A 5.8 GHz video antenna on a small indoor drone needs a conducting lower half round its coaxial cable, below the feed point where 13 mm of core begins. The cable's jacket is 1.8 mm across and ends 1 mm below the feed point; from there up the braid is bare, 1.3 mm across, and the lower half must be soldered to it there and touch it nowhere else. There are 20 mm of free cable below the feed point. Heat-shrink tube with a 4.8 mm bore goes over the outside afterwards. Yearly need: 10,000.

The part has to conduct, take solder and be cheap to cut, which free-machining brass does. It is drilled, turned and parted off bar in one chucking, with the open end outward.

It is a cup, closed at the feed point. The 1 mm end has a 1.4 mm hole, which leaves 0.05 mm round the braid for solder and is too small for the jacket. The sleeve therefore stops on the jacket's end and sets its own height. The 3.2 mm bore stands 0.7 mm clear of the jacket all round. At 4.4 mm outside, the wall is 0.6 mm and the shrink tube slips over.

A quarter wave in air is 300/5.8/4 = 12.9 mm. The sleeve is 11 mm long, because a thick conductor and the jacket inside it both shorten the resonant length. How much is to be tested on the finished antenna.

CAD program (FreeCAD, mm):

```python
"""Antenna sleeve. Its open lower end is at z = 0, and the feed point at z = DIPOLE_L."""

import FreeCAD as App
import Part
from FreeCAD import Vector

DIPOLE_L = 11
DIPOLE_D = 4.4
DIPOLE_BORE, DIPOLE_END, DIPOLE_HOLE = 3.2, 1, 1.4


def half_section(*steps):
    """A face in the XZ plane, to revolve about Z. A step is a corner (r, z)."""
    points = [Vector(r, 0, z) for r, z in steps]
    return Part.Face(Part.makePolygon(points + points[:1]))


outer, bore, hole = DIPOLE_D / 2, DIPOLE_BORE / 2, DIPOLE_HOLE / 2
sleeve = half_section((bore, 0), (outer - 0.2, 0), (outer, 0.2), (outer, DIPOLE_L), (hole, DIPOLE_L), (hole, DIPOLE_L - DIPOLE_END), (bore, DIPOLE_L - DIPOLE_END)).revolve(Vector(0, 0, 0), Vector(0, 0, 1), 360)

result = sleeve
Part.show(result)
```
